- Front half of a twin NEMA 5-15 outlet. Datum: centre screw's axis at the panel's inner face; x along the row, z outward; mm.
- Panel: 1.6 thick, windows at x = ±19.45, each a 34 circle cut flat at both ends to 29 long, a 3.9 hole between; flat for 37.2 in height behind.
- Blades, 6.35 wide: x = -16.25 and 22.65, y = ±6.35. Pins, 4.8: x = -28.15 and 10.75, y = 0. Pushed with 67 N.
- Rear half: open tub 72 x 32.6, corners 4, rim at z = -1.8, joined for good.
- On the tub's floor, z = -21.1, lie 1 mm live strips, y = ±6.35 to ±10.95, and a 2 mm ground strap, both loose. Pips under them, 0.25 high, give as the halves are joined. The 3.5 screw threads into the strap.
- Round the strap, 0.15 off it, the floor has a barrier 3 high and 1.3 thick, 1.8 from x = -4.3 to 14.25.
- Sprung leaves grip each blade. A leaf bends for good if its throat moves 1.05; a ground leaf at 1.25.
- 160,000 a year.

It holds live metal and is touched by users, so it is flame-retardant polycarbonate, injection-moulded.

Two noses pass through the windows and stand 3 mm proud of the panel. A 74.8 x 35.4 mm flange stays behind, so pulling a plug presses the part against the panel. A lip on the flange fits round the tub with 0.15 mm play and locates it for welding.

The inside does the holding. Walls round each pair of leaves reach down to the live strips and keep them on the floor; two of them also guide the blade's edges. A central tube, 8 mm wide, ends on the ground strap, so the screw clamps strap to tube and a push on the plug goes through both into the screw.

Walls behind the leaf tips stop each throat after about 0.9 mm, before it sets.

Each slot starts in a shallow funnel with a chamfer, to lead the blade in. The noses are cored from behind to keep walls even, and all deep walls have draft.

The part in CadQuery (millimetres):

```python
"""Outlet face."""

import cadquery as cq

SHEET = 1.6
PAIR = 38.9
PAD_D = 33.4
PAD_FLATS = 28.4
PAD_R = 3
PAD_H = SHEET + 3
BLADE_X, BLADE_Y, PIN_OFF = 3.2, 6.35, 11.9
PIN_X = BLADE_X - PIN_OFF
SLOTS, SLOT_W, PIN_HOLE, LEAD_IN = {1: 8.6, -1: 7}, 2.2, 5.2, 0.8  # neutral toward +y, line toward -y
DISH_DEEP, DISH_OUT, DISH_ENDS = 0.4, 4.5, (5.5, 2.5)  # the shallow funnel round each slot
OUTLETS = (-PAIR / 2, PAIR / 2)
BODY_L, BODY_W, BODY_R, WALL, DRAFT = 72, 32.6, 4, 1.8, 0.5
FLOOR_Z = -21.1  # leaves room for a ground pin of 21.4 over the rivets that hold the ground leaves to the strap
LIP, LIP_H, FIT = 1.4, 1.5, 0.15
FACE_T, RIB, POCKET_PLAY, STOP_Z = 2.4, 1.4, 0.2, -5
BARRIER = 1.3
BARRIER_H = 3
TUBE_D = 8
SCREW_HOLE = 3.9
STRIP_T = 1
LEAF_ROOTS = (0, 4.6)
LEAF_STOP, CLIP_STOP = 3.45, 4.9  # walls behind the tips stop each throat at 0.9; a leaf would set at 1.05 or more, a clip at 1.25
CLIP_X = [x + PIN_X for x in OUTLETS]
STRAP_T = 2
STRAP_R = 1
STRAP_W, NECK_W, STRAP_NECK = 8.5, 3.2, (-24.9, -4.3)
STRAP_START, STRAP_END = CLIP_X[0] - 3.2, CLIP_X[1] + 3.5


def pad_outline(play=0):
    return (
        cq.Sketch()
        .circle(PAD_D / 2 + play)
        .rect(PAD_FLATS + 2 * play, 2 * PAD_D, mode="i")
        .vertices()
        .fillet(PAD_R + play)
    )


def channel(play, height):
    """Room for the ground strap and the tub's barrier round it: narrow between the leaves, wide at clips and screw."""
    end, ease = STRAP_END + STRAP_R + STRAP_T, STRAP_T / 2
    room = cq.Workplane(origin=(0, 0, FLOOR_Z))
    for x0, x1, width in ((STRAP_START, end, NECK_W), (STRAP_START, STRAP_NECK[0] + ease, STRAP_W), (STRAP_NECK[1] - ease, end, STRAP_W)):
        room = room.moveTo((x0 + x1) / 2, 0).rect(x1 - x0, width).offset2D(play).extrude(height)
    return room


def blade_slot(side):
    """Funnel, lead-in and slot, down from the pad's face."""
    x, y = SLOTS[side] / 2, SLOT_W / 2
    inner = 1.5 * LEAD_IN
    mouth = (2 * (x + LEAD_IN), 2 * (y + LEAD_IN))
    slot = (
        cq.Workplane()
        .polyline([(-x - inner, -y - inner), (x + inner, -y - inner), (x + DISH_ENDS[1], DISH_OUT), (-x - DISH_ENDS[0], DISH_OUT)])
        .close()
        .workplane(offset=-DISH_DEEP)
        .rect(*mouth)
        .loft(ruled=True)
        .union(cq.Workplane(origin=(0, 0, -DISH_DEEP)).rect(*mouth).extrude(-LEAD_IN, taper=45))
        .union(cq.Workplane().rect(2 * x, 2 * y).extrude(-FACE_T))
    )
    return slot if side > 0 else slot.mirror("XZ")


def pocket(side):
    """Three walls round a pair of leaves: two guide the blade's edges, one stops the inner leaf."""
    length, reach = SLOTS[side] + 2 * POCKET_PLAY, LEAF_STOP + LEAF_ROOTS[1]
    x, y = (length + RIB) / 2, -(reach + RIB) / 2
    walls = (
        cq.Workplane(origin=(0, 0, roof))
        .pushPoints([(-x, y), (x, y)])
        .rect(RIB, reach + RIB)
        .extrude(strips - roof, taper=DRAFT)
        .moveTo(0, -reach - RIB / 2)
        .rect(length + 2 * RIB, RIB)
        .extrude(strips - roof, taper=DRAFT)
    )
    return walls if side > 0 else walls.mirror("XZ")


strips, strap, roof = FLOOR_Z + STRIP_T, FLOOR_Z + STRAP_T, PAD_H - FACE_T

face = (
    cq.Workplane()
    .rect(BODY_L - 2 * BODY_R, BODY_W - 2 * BODY_R)
    .offset2D(BODY_R + LIP)
    .extrude(-WALL - LIP_H, taper=DRAFT)
)
# the lip locates the base for welding
face = face.cut(
    cq.Workplane(origin=(0, 0, -WALL))
    .rect(BODY_L - 2 * BODY_R, BODY_W - 2 * BODY_R)
    .offset2D(BODY_R + FIT)
    .extrude(-LIP_H)
)

pad = cq.Workplane().placeSketch(pad_outline()).extrude(PAD_H, taper=1).faces(">Z").edges().fillet(0.6)
# cored from behind
core = (
    cq.Workplane(origin=(0, 0, -WALL))
    .placeSketch(pad_outline(-WALL))
    .extrude(roof + WALL, taper=1)
    .faces(">Z")
    .edges()
    .fillet(0.5)
)
for x in OUTLETS:
    face = face.union(pad.translate((x, 0, 0))).cut(core.translate((x, 0, 0)))

# the pockets' walls reach down to the strips and hold them
for side in SLOTS:
    for x in OUTLETS:
        face = face.union(pocket(side).translate((x + BLADE_X, side * (BLADE_Y + LEAF_ROOTS[1]), 0)))

# stops behind the outer leaves and the ground clips
face = face.union(
    cq.Workplane(origin=(0, 0, roof))
    .rarray(PAIR, 2 * (BLADE_Y + LEAF_STOP) + RIB, 2, 2)
    .rect(23, RIB)
    .extrude(STOP_Z - roof, taper=DRAFT)
)
face = face.union(
    cq.Workplane(origin=(BLADE_X - SLOTS[1] / 2 - RIB / 3 - 11.5 / 2, 0, roof))
    .rarray(PAIR, 2 * CLIP_STOP + RIB, 2, 2)
    .rect(11.5, RIB)
    .extrude(STOP_Z - roof, taper=DRAFT)
)
face = face.cut(channel(BARRIER + 2 * FIT, BARRIER_H + FIT))

# the screw draws the strap against this tube
face = face.union(cq.Workplane(origin=(0, 0, -WALL)).circle(TUBE_D / 2).extrude(strap + WALL, taper=DRAFT))
face = face.cut(cq.Workplane(origin=(0, 0, strap)).circle(SCREW_HOLE / 2 + 0.1).extrude(-strap, taper=DRAFT))

for side in SLOTS:
    for x in OUTLETS:
        face = face.cut(blade_slot(side).translate((x + BLADE_X, side * BLADE_Y, PAD_H)))
face = face.cut(
    cq.Workplane(origin=(0, 0, PAD_H))
    .pushPoints([(x, 0) for x in CLIP_X])
    .circle(PIN_HOLE / 2)
    .extrude(-FACE_T)
    .pushPoints([(x - PIN_HOLE / 4, 0) for x in CLIP_X])
    .rect(PIN_HOLE / 2, PIN_HOLE)
    .extrude(-FACE_T)
)

result = face
```
